We need the shaft on which a parcel robot's tray tips. It takes torque from a gearbox and passes it to two arms.

Positions run along the axis from the gearbox's middle, the same on both sides:

- Gearbox: hollow output 18 H7, 52 mm long overall, with a 6 mm keyway to DIN 6885.
- Arms: 8 mm thick, from 27 to 35, each with a 14 mm square hole with R1 corners. An M4 screw across a slit clamps each arm on its square. Both squares must point the same way.
- Plain bushes: bore 12.04, from 35.2 to 47.2. The blocks round them end at 48.2.

The shaft swings through 56 degrees and back at each delivery. The gearbox gives up to 24 N m. An off-centre parcel can put 41 N m on one arm while the other pulls back. Paper dust is about. Yearly need: 2,000.

Steel C45 bar suits a shaft that is round in three places and square in two. It is turned, milled and then ground where it fits.

The middle is 17.99 over 54 mm, so the arms stand against its shoulders. A 6 mm keyway, 40 long and 3.5 deep, takes the gearbox's torque. At 24 N m the key's flank sees about 2,700 / (34 x 2.5) = 32 MPa.

Each square is 13.98 across, with its corners left on the 18 round, so 5.7 mm of flat bears on each side of the middle. 41 N m presses these flats, 7.5 mm long up to their chamfer, with 3 x 41,000 / (4 x 7.5 x 32) = 128 MPa and twists the square at about 72 MPa. Its edges are chamfered so that the arms slide on.

The journals are 11.98. At 96 overall, the shaft ends 0.2 mm inside the blocks. The keyway is cut first and clocks both squares.

The part in build123d (millimetres):

```python
"""Hinge shaft. Keyed in the gearbox's hollow output, with a chamfered square for each arm."""

from build123d import *

ARM_PITCH, ARM_T = 62, 8
LEAD_IN = 0.5
EDGE = 0.3
SLIP = 0.02
HINGE_L, HINGE_D, HINGE_SEAT, JOURNAL_D = 96, 18, 17.99, 11.98  # h6 in the gearbox, h8 in the bushes
SQUARE = 14
HINGE_KEY_W = 6
HINGE_KEY_L = 40
HINGE_KEY_SUNK = 3.5


def turned(*profile):
    """A solid of revolution about Z through (radius, z)."""
    with BuildPart(mode=Mode.PRIVATE) as part:
        with BuildSketch(Plane.XZ):
            with BuildLine():
                Polyline(profile, close=True)
            make_face()
        revolve(axis=Axis.Z)
    return part.part


r, journal, outer, end = HINGE_SEAT / 2, JOURNAL_D / 2, (ARM_PITCH + ARM_T) / 2, HINGE_L / 2
half = [(r, outer - EDGE), (r - EDGE, outer), (journal, outer), (journal, end - LEAD_IN), (journal - LEAD_IN, end), (0, end)]
with BuildPart(mode=Mode.PRIVATE) as square:
    Box(SQUARE - SLIP, SQUARE - SLIP, 2 * outer)
    chamfer(square.edges().filter_by(Plane.XY), LEAD_IN)
    Cylinder(HINGE_D, ARM_PITCH - ARM_T)
    Cylinder(journal + 0.1, HINGE_L)
with BuildPart() as shaft:
    add(turned(*[(x, -z) for x, z in half[::-1]], *half))
    add(square.part, mode=Mode.INTERSECT)
    with BuildSketch(Plane.YZ.offset(HINGE_D / 2 - HINGE_KEY_SUNK)):
        SlotOverall(HINGE_KEY_L, HINGE_KEY_W, rotation=90)
    extrude(amount=HINGE_KEY_W, mode=Mode.SUBTRACT)

result = shaft.part
```
